One phase of the mains comes into a stabilizer cabinet at a terminal block and must reach the conductor that leads up to the main breaker.

- Datum: the terminal's M10 bolt, on its seat. x runs into the cabinet.
- The incoming cable's stud is at x −32.
- At x 117 a current transformer, 30 mm long, is threaded over the part and clamped on it. Its window is 26 × 6 mm.
- At x 312 an insulating support, level with the terminal's seat, holds the part in a groove 26 mm wide and 5 mm deep.
- At x 364 the breaker's conductor, 25 mm wide, lies on top, 5 mm above the seat, with an M10 bolt through both.
- The next phase runs parallel, 48 mm away.
- Current: 285 A continuous on the lowest mains; 17 kA peak in a short circuit.
- It stays live with the breaker off.
- Indoors, up to 40 °C, dusty. 300 a year.

Terminal, support and joint lie in one line at one height, so a straight bar does it, and the current transformer can slide over its end. I saw it to 389 mm from 25 × 5 mm copper. 285 A/125 mm² gives 2.3 A/mm².

Lying flat, the bar meets the short-circuit push of its neighbour edgewise, where it is stiffest. At 17 kA peak and 48 mm the push is 2 × 10⁻⁷ × 17,000²/0.048 = 1.2 N/mm. Over the 312 mm from terminal to support that bends it with 1.2 × 312²/8 = 14.6 N m. The section modulus on edge is 521 mm³, so the stress is 28 MPa.

Two 11 mm holes, 364 mm apart, take the M10 bolts, each 12.5 mm from its end. The ends are tinned for the joints.

Between the joints the bar is epoxy-coated, because it stays live when the breaker is off. The transformer's window is only 1 mm wider and higher than the bar, so the coat must be thinner than 0.5 mm.

The part in OpenSCAD (millimetres):

```openscad
// Input bar L1.

$fn = 96;

WIDTH = 1000;
BLOCK_IN = 68;
LINK_BACK = 4;
LINK_Y = 16;
BAR_W = 25;
BAR_T = 5;
BAR_END = 12.5;
BAR_BOLT_X = WIDTH / 2 - BLOCK_IN - LINK_BACK - LINK_Y;
POLE_PITCH = 48;
BREAKER_XS = [for (pole = [-1, 0, 1]) pole * POLE_PITCH];
CLEAR = 11;  // M10
eps = 0.01;

phase = 0;

bolt_pitch = BREAKER_XS[phase] + BAR_BOLT_X;
length = bolt_pitch + 2 * BAR_END;

// From the input block, through a current transformer, to the breaker's tap.
// The origin is the middle of the bar's end face: 12.5 mm before the terminal's bolt, and 2.5 mm above its seat.
module input_bar() {
    difference() {
        translate([0, -BAR_W / 2, -BAR_T / 2])
            cube([length, BAR_W, BAR_T]);
        for (x = [BAR_END, BAR_END + bolt_pitch])
            translate([x, 0, 0])
                cylinder(d = CLEAR, h = BAR_T + 2 * eps, center = true);
    }
}

input_bar();
```
